- Outer half of the right shin and boot of a toy that walks by sliding its feet.
- Datum: the floor under the ankle, at the split from the inner half.
- Two ribbed wheels, 12 across and 8 wide, on 2 mm axles 20 long: 26.5 ahead and 17 behind, 6 up. They must roll when the boot moves forward and lock when it pushes back.
- Ankle pins, 3 across and 16 long: one 6.5 behind and 21.4 up, its middle 5.75 inward; one 2.5 ahead and 21.9 up, its middle 0.3 inward. They carry a bar 7.5 thick and a link 3 thick.
- Thigh: 4.6 trunnion, 1.5 ahead and 66.2 up, from a cheek 11.3 out to 15.4.
- Screws come through the inner half, 36.4 ahead and 10.9 up, and 19.6 behind and 20 up.
- Ankle disc, 20 across, cemented on the outside: its seat is 25.2 out, its middle 21 up. Its two pegs, 2.4 across and 2.2 long, stand 5 above and 5 below the middle.
- One boot may carry the whole 4.4 N.
- 100,000 a year.

Splitting the boot lengthwise lets each half carry one end of every pin and axle, so the pins drop in and the second half shuts them in. It is an ABS shell with 1.5 walls; the two screws cut their own threads in it.

The wheels lock without extra parts. Each axle lies in a slot that lets it float 1.3 forward. In front of the wheel the sole's window has an edge 2.0 up. When the boot rolls, the edge is 6.3 from the axle and clears the ribs by 0.3. When the boot pushes back, the axle shifts forward and the ribs run on to the edge. The sole stands 1.5 off the floor.

Bosses 5.6 across hold the ankle pins. They end 0.15 from bar and link, and so also space them.

The cheek at the knee stands 11.5 out, 0.2 from the thigh. Its hole is 4.8 at the outer end, with a recess 8.6 across for the screw that retains the trunnion.

CAD program (CadQuery, mm):

```python
"""Right boot outer."""

import math
import cadquery as cq

WALL, DRAFT, BOSS_DRAFT, CONE = 1.5, 1.0, 0.7, 1.5
SHUT_DRAFT = 3
PILOT_D = 1.7
PILOT_BOSS_D, PILOT_DEPTH, SPIGOT_D, SPIGOT = 4.4, 5.6, 3.8, 1.0
PEG_HOLE_D = 2.5
SHAFT_D = 2.0
CRANK_Z = 88
CRANK_THROW = 1.3
HIP, LEVEL_HIP, LINK_LENGTH = (3.5, 95.5), (-5.5, 96), 75
BAR_X = (24, 31.5)
LEVEL_X = (31.7, 34.7)
BOOT_X = 33.5
BOOT_Y = -3
KNEE = (-1.5, 66.2)
ANKLE_Z = 21
KNEE_GAP = 11.5
KNEE_D = 16.4
KNEE_WIDTH = 17.7
KNEE_WELL_D = 8.6
TRUNNION_D = 4.6
TRUNNION = 15.4
ANKLE_PIN = (3, 16)
SOLE = [(1.5, -37.5, 22.8, 22.4), (4, -41, 26.6, 25.4), (9.5, -45.2, 28.9, 26), (14.5, -45, 28.7, 25.7), (20, -44.4, 28.3, 25.3)]
FOOT = [(4, -38.5, 23, 21), (9.5, -43.4, 27.3, 24.3), (14.5, -43.8, 27.5, 24.5), (17, -43, 26.6, 23.9), (21, -39, 22.5, 22), (24.5, -31, 18, 19), (27, -22, 10, 14), (28.5, -15, 0, 8)]
SHIN = [(13, -17, 23.4, 22.4), (22, -17.4, 24.8, 23.5), (33, -17.4, 23.5, 23.2), (45, -17.4, 20, 21.4), (54, -17, 16.5, 19.6), (60, -16.6, 13.5, 16.4), (65, -16, 9, 12.4)]
SHIN_PLATE = [(-25, 23), (-14, 23), (-11.8, 33), (-11.4, 56), (-9.5, 64.2), (-25, 64.2)]
CALF_BAND = [(-13, 44), (-13, 35), (6, 42.5), (19, 35), (30, 34), (30, 42.5), (16.5, 43.5), (5, 51.5)]
SHIN_MOUTH = [(-16, 80), (-16, 63), (-10.5, 57), (8.5, 57), (12, 60.5), (18, 60.5), (18, 80)]
CALF_PLATE, CALF_HEM = [(7, 58), (10.4, 55), (14.6, 50.6), (24, 50.2), (24, 62), (7, 62)], [(12.6, 24.4), (30, 23.4), (30, 25.8), (12.6, 26)]
KNEE_CAP, GUARD_Y = [(0, 58.6), (6, 58.7), (10, 61.8), (8.4, 66), (7.4, 71.6), (0, 71.6)], (19.2, 20.1, 21.8)  # the depths of the cap, and of the guard's edge and face
GUARD = [(0, 38.1), (2.4, 38.2), (4, 54), (9, 62), (3.8, 66.7), (0, 66.8)]
GUARD_FACE, GUARD_NICK = [(0, 38.8), (1.2, 38.9), (1.8, 54), (3, 61.6), (2.2, 65.5), (0, 65.6)], (53.7, 54.7)
GUARD_ROOM = [(0, 40.5), (1.2, 40.6), (2.6, 54.4), (6.2, 61.2), (3.4, 64), (0, 64.2)]
INSTEP, INSTEP_TAB = [(-29.5, 22.5), (-28.5, 26.4), (-19, 30), (-16, 30), (-16, 25.6)], [(0, -25.8), (2.8, -25.7), (4.8, -20), (0, -19.9)]
ANKLE_FACE = 25.2
DISC_D = 20
DISC_PEGS = 5
SOLE_WELT = [(-52, 14.6), (-32, 14.5), (-19.5, 12.6), (-15.5, 17.8), (-8.5, 11), (0, 9), (8.5, 11), (14, 17.8), (20, 15.6), (32, 14.5), (32, -2), (-52, -2)]
SOLE_GROOVES = [*(((y, 9.4), (y - 2.6, 4.2)) for y in (-14.5, -18, -21.5)), ((17, 7.4), (31, 7.4))]
BOOT_SCREWS, BOOT_TIES = [(-36.4, 10.9), (19.6, 20)], [180, 0]
WHEEL_D = 12
WHEEL_WIDTH = 8
WHEEL_Y = (-26.5, 17)
WHEEL_FLOAT = 1.3


def spot(axis, u, w, h):
    return cq.Vector(*{"x": (h, u, w), "y": (u, h, w), "z": (u, w, h)}[axis])


def rectangle(u0, u1, w0, w1):
    return [(u0, w0), (u1, w0), (u1, w1), (u0, w1)]


def strip(a, b, width):
    """The outline of a straight rib or groove from a to b."""
    n = cq.Vector(a[1] - b[1], b[0] - a[0]).normalized() * (width / 2)
    return [(a[0] + n.x, a[1] + n.y), (b[0] + n.x, b[1] + n.y), (b[0] - n.x, b[1] - n.y), (a[0] - n.x, a[1] - n.y)]


def inset(outline, by):
    """The outline with each side moved in."""
    corners = [cq.Vector(*p) for p in outline]
    turn = math.copysign(1, sum(a.cross(b).z for a, b in zip(corners, corners[1:] + corners[:1])))
    normals = [cq.Vector(0, 0, turn).cross(b - a).normalized() for a, b in zip(corners, corners[1:] + corners[:1])]
    moved = [p + (m + n) * (by / (1 + m.dot(n))) for p, m, n in zip(corners, normals[-1:] + normals, normals)]
    return [(p.x, p.y) for p in moved]


def polygon(axis, outline, h):
    return cq.Wire.makePolygon([spot(axis, u, w, h) for u, w in outline], close=True)


def facets(axis, *levels):
    """A faceted block through (outline, height) levels."""
    return cq.Solid.makeLoft([polygon(axis, outline, h) for outline, h in levels], True)


def prism(axis, outline, root, tip, draft=0.0):
    """An extrusion that has the outline at its tip and widens by the draft toward its root."""
    if draft:
        return facets(axis, (inset(outline, -abs(tip - root) * math.tan(math.radians(draft))), root), (outline, tip))
    return cq.Solid.extrudeLinear(polygon(axis, outline, root), [], spot(axis, 0, 0, tip - root))


def lens(axis, outline, depth, draft=BOSS_DRAFT):
    """An extrusion to both sides of the parting, with draft from it."""
    ends = inset(outline, depth * math.tan(math.radians(draft)))
    return facets(axis, (ends, -depth), (outline, 0), (ends, depth))


def pin(at, d, root, tip, draft=BOSS_DRAFT):
    """A round boss or core pin along x, of diameter d at its tip."""
    length = abs(tip - root)
    plane = cq.Plane((root, *at), (0, 1, 0), (math.copysign(1, tip - root), 0, 0))
    return cq.Solid.makeCone(d / 2 + length * math.tan(math.radians(draft)), d / 2, length).moved(cq.Location(plane))


def turned(at, profile):
    """A body of revolution along x from (height, radius) points."""
    points = [(profile[0][0], 0), *profile, (profile[-1][0], 0)]
    return (
        cq.Workplane("XZ", origin=(0, at[0], 0))
        .polyline([(h, at[1] + r) for h, r in points])
        .close()
        .revolve(360, (0, at[1], 0), (1, at[1], 0))
        .val()
    )


def slot(a, b, width, tip):
    """A round-ended slot from a to b, level, of that width at its tip, with draft."""
    length = b[0] - a[0]
    wide = width + 2 * tip * math.tan(math.radians(BOSS_DRAFT))
    return (
        cq.Workplane("YZ", origin=(0, (a[0] + b[0]) / 2, a[1]))
        .slot2D(length + wide, wide)
        .workplane(offset=tip)
        .slot2D(length + width, width)
        .loft(ruled=True)
        .val()
    )


def along(table, keys, key):
    """The row of a table at a key, between its neighbours."""
    i = min(max(sum(k <= key for k in keys), 1), len(keys) - 1)
    t = min(max((key - keys[i - 1]) / (keys[i] - keys[i - 1]), 0), 1)
    return [a + t * (b - a) for a, b in zip(table[i - 1], table[i])]


def chords(rows):
    return [math.hypot(b[0] - a[0], max(abs(v - u) for u, v in zip(a[1:], b[1:]))) for a, b in zip(rows, rows[1:])]


def faired(rows):
    """Many rows on smooth curves that pass through the given ones and never overshoot them."""
    steps = chords(rows)
    rates = [[(v - u) / h for u, v in zip(a, b)] for a, b, h in zip(rows, rows[1:], steps)]
    slopes = [rates[0], *([2 * p * q / (p + q) if p * q > 0 else 0 for p, q in zip(a, b)] for a, b in zip(rates, rates[1:])), rates[-1]]
    return [[(1 + 2 * t) * (1 - t) ** 2 * a + t * (1 - t) ** 2 * h * p + t * t * (3 - 2 * t) * b + t * t * (t - 1) * h * q
             for a, b, p, q in zip(rows[k], rows[k + 1], slopes[k], slopes[k + 1])]
            for k, h in enumerate(steps) for t in (i / 16 for i in range(16))] + [list(rows[-1])]


def offset_rows(rows, grow):
    """The rows moved out (or in) square to their slope."""
    rates = [[(v - u) / (b[0] - a[0]) for u, v in zip(a, b)] for a, b in zip(rows[:1] + rows, rows[1:] + rows[-1:])]
    start, end, columns = rows[0][0] - grow, rows[-1][0] + grow, []
    for i, way in ((1, -1), (2, 1), (3, 1)):
        columns.append(sorted((r[0] - grow * way * k[i] / math.hypot(1, k[i]), r[i] + grow * way / math.hypot(1, k[i])) for r, k in zip(rows, rates)))
    start, end = max(start, *(c[0][0] for c in columns)), min(end, *(c[-1][0] for c in columns))
    keys = [[s for s, _ in c] for c in columns]
    moved = [[s, *(along(c, k, s)[1] for c, k in zip(columns, keys))] for s in (start + (end - start) * i / 200 for i in range(201))]
    return [r for r in moved if r[2] - r[1] > 2 and r[3] > 0.8]


def arch(station, a0, a1, depth, n, tilt):
    """Half a section, from a0 to a1 and depth high; n: 2 an ellipse, 3 full, 5 nearly square. It leaves the parting with draft."""
    k, lean = 8 * 2 ** (-1 / n) - 4, depth * math.tan(math.radians(1.5 * DRAFT))
    points = [cq.Vector(0, a0, station), cq.Vector(depth, (a0 + a1) / 2, station + tilt * depth), cq.Vector(0, a1, station)]
    tangents = [cq.Vector(depth, lean, tilt * depth) * (2 * k), cq.Vector(0, k * (a1 - a0 - 2 * lean), 0), cq.Vector(-depth, lean, -tilt * depth) * (2 * k)]
    return cq.Edge.makeSpline(points, tangents=tangents, parameters=[0.0, 0.5, 1.0], scale=False)


def skin(rows, n, grow=0.0):
    """One half of a sculpted body, lofted through its rows. grow: a relief outside it, or the room inside."""
    fine = faired(rows)
    fine = offset_rows(fine, grow) if grow else fine
    run = [0]
    for step in chords(fine):
        run.append(run[-1] + step)
    count, slope = min(max(round(run[-1] / 3), 12), 30), math.tan(math.radians(DRAFT))
    sections = [along(fine, run, run[-1] * i / count) for i in range(count + 1)]
    middle, half = (fine[0][0] + fine[-1][0]) / 2, (fine[-1][0] - fine[0][0]) / 2
    # whole sections, of which the half on +x is kept
    wires = []
    for s, a0, a1, d in sections:
        tilt = slope * (middle - s) / half
        wires.append(cq.Wire.assembleEdges([arch(s, a0, a1, d, n, tilt), arch(s, a1, a0, -d, n, tilt)]))
    hull = cq.Workplane(obj=cq.Solid.makeLoft(wires)).faces(">X").val()
    # the two edges on the parting come first, then the arches at the ends
    edges = sorted(hull.Edges(), key=lambda e: abs(e.positionAt(0.5).x))
    ends = [cq.Edge.makeLine(e.startPoint(), e.endPoint()) for e in edges[2:]]
    outlines = [[*edges[:2], *ends], *([e, line] for e, line in zip(edges[2:], ends))]
    caps = [cq.Face.makeFromWires(cq.Wire.assembleEdges(outline)) for outline in outlines]
    return cq.Solid.makeSolid(cq.Shell.makeShell([hull, *caps])).fix()


def boss(at, d, tie):
    """A boss from the wall to the parting; tie is the direction in which a rib joins it to the side wall."""
    end = (at[0] + 9 * math.cos(math.radians(tie)), at[1] + 9 * math.sin(math.radians(tie)))
    return pin(at, d, 45, -2).fuse(prism("x", strip(at, end, 0.8 * d), 44, -1, BOSS_DRAFT))


CRANK_TO_HIP = math.hypot(HIP[0], HIP[1] - CRANK_Z)
SWING = math.atan(CRANK_THROW / CRANK_TO_HIP)
LINK_DROP = LINK_LENGTH * math.cos(SWING)
ANKLE_PINS = [(y - BOOT_Y, z - LINK_DROP) for y, z in (HIP, LEVEL_HIP)]  # in the boot


def shin_skin(grow=0.0):
    return skin(SHIN, 2.7, grow)


def sole_skin(grow=0.0):
    return skin(SOLE, 3.0, grow)


def boot_openings():
    """The mouth for the thigh, and the wheels' windows with their locking edge in front."""
    radius, floor = WHEEL_D / 2, SOLE[0][0]
    edge = math.sqrt((radius + 0.3) ** 2 - (radius - floor - 0.5) ** 2)  # clears the ribs by 0.3 while the wheel rolls
    windows = [prism("x", [(y - edge, -1), (y - edge, floor + 0.5), (y - radius - 1.9, floor + 2.6), (y + radius + 0.2, floor + 2.6), (y + radius + 0.2, -1)], 0,
                     WHEEL_WIDTH / 2 + 0.5, SHUT_DRAFT) for y in WHEEL_Y]
    return [prism("x", SHIN_MOUTH, 0, KNEE_GAP, SHUT_DRAFT), *windows]


def boot_body():
    """The outside of the outer half, and the room in it."""
    cap, edge, face = GUARD_Y

    def behind(depth):
        return lens("x", rectangle(-depth, 0, 30, KNEE_CAP[-1][1] - 0.1), 12)

    grooves = cq.Compound.makeCompound([prism("x", strip(*line, 1), 28, -1, BOSS_DRAFT) for line in SOLE_GROOVES])
    plates = cq.Compound.makeCompound([prism("x", outline, -1, 26, BOSS_DRAFT) for outline in (SHIN_PLATE, CALF_PLATE, CALF_HEM)])
    guard = facets("y", (GUARD, -16.5), (GUARD, -edge), (GUARD_FACE, -face - 0.1)).intersect(behind(face))
    instep = facets("x", (INSTEP, 0), (inset(INSTEP, 0.2), 7),
                    ([(y, min(z, 22 + (y + 30) * 0.25)) if i in (1, 2, 3) else (y, z - 2.5) for i, (y, z) in enumerate(inset(INSTEP, 0.4))], 11))
    outside = (
        cq.Workplane(obj=sole_skin().intersect(prism("x", SOLE_WELT, -1, 28, BOSS_DRAFT)))
        .cut(grooves.cut(sole_skin(-0.45)))
        .union(skin(FOOT, 3.0))
        .union(shin_skin())
        .union(shin_skin(1.0).intersect(plates))
        .union(shin_skin(0.6).intersect(prism("x", CALF_BAND, -1, 25, BOSS_DRAFT)))
        .union(prism("y", KNEE_CAP, -15, -20).intersect(behind(cap)))
        .union(guard.cut(prism("x", rectangle(-face - 1, -edge - 0.1, *GUARD_NICK), 2.4, 6)))
        .union(instep)
        .union(prism("z", INSTEP_TAB, 26, 32).intersect(lens("x", inset(INSTEP, -0.6), 7, CONE)))
        .union(turned((0, ANKLE_Z), [(17, DISC_D / 2 + 5), (22.6, DISC_D / 2 + 2.2), (ANKLE_FACE, DISC_D / 2 + 0.4)]))
        .union(turned(KNEE, [(KNEE_GAP - 1, KNEE_D / 2), (KNEE_WIDTH - 1.8, KNEE_D / 2 - 0.1), (KNEE_WIDTH, KNEE_D / 2 - 2)]))
    )
    sole = sole_skin(-WALL).intersect(prism("x", inset(SOLE_WELT, WALL + 0.2), -1, 28, BOSS_DRAFT))
    guard_room = prism("y", GUARD_ROOM, -10, -face).intersect(behind(face - 2.3))
    return outside, skin(FOOT, 3.0, -WALL).fuse(shin_skin(-WALL), sole, guard_room)


def make_left_boot_outer():
    boot, room = boot_body()
    axle, (pin_d, pin_length) = WHEEL_D / 2, ANKLE_PIN
    inside = [prism("x", rectangle(y - WHEEL_FLOAT - 2.2, y + (2.3 if y < 0 else 3.6), -1, axle + 2.2), 30, WHEEL_WIDTH / 2 + 0.8, BOSS_DRAFT)
              .cut(slot((y - WHEEL_FLOAT, axle), (y, axle), SHAFT_D - 0.05, 21 if y < 0 else 17)) for y in WHEEL_Y]
    inside += [pin(KNEE, KNEE_D - 3, 30, KNEE_GAP - 1)]
    bosses = [boss(at, PILOT_BOSS_D, tie) for at, tie in zip(BOOT_SCREWS, BOOT_TIES)]

    boot = boot.cut(room.cut(*bosses, *inside))
    for opening in boot_openings():
        boot = boot.cut(opening)

    for at, faces in zip(ANKLE_PINS, (BAR_X, LEVEL_X)):
        face, floor = faces[1] - BOOT_X + 0.15, sum(faces) / 2 - BOOT_X + pin_length / 2 + 0.15
        boot = boot.union(pin(at, pin_d + 2.6, 23, face).cut(pin(at, pin_d + 0.02, face - 1, floor)))

    boot = boot.cut(turned(KNEE, [(9, TRUNNION_D / 2 + 0.17), (TRUNNION - 0.2, TRUNNION_D / 2 + 0.1), (TRUNNION - 0.2, KNEE_WELL_D / 2),
                                  (25, KNEE_WELL_D / 2 + 0.3)]))
    for z in (-DISC_PEGS, DISC_PEGS):
        boot = boot.cut(pin((0, ANKLE_Z + z), PEG_HOLE_D, 20, 26))

    # the spigots, and the holes in which the screws cut their thread
    for at in BOOT_SCREWS:
        boot = boot.union(turned(at, [(0.5, SPIGOT_D / 2), (0.3 - SPIGOT, SPIGOT_D / 2), (-SPIGOT, SPIGOT_D / 2 - 0.3)]))
    for at in BOOT_SCREWS:
        boot = boot.cut(pin(at, PILOT_D, -1.2, PILOT_DEPTH))
    return boot


part = make_left_boot_outer()

result = part.mirror("YZ")
```
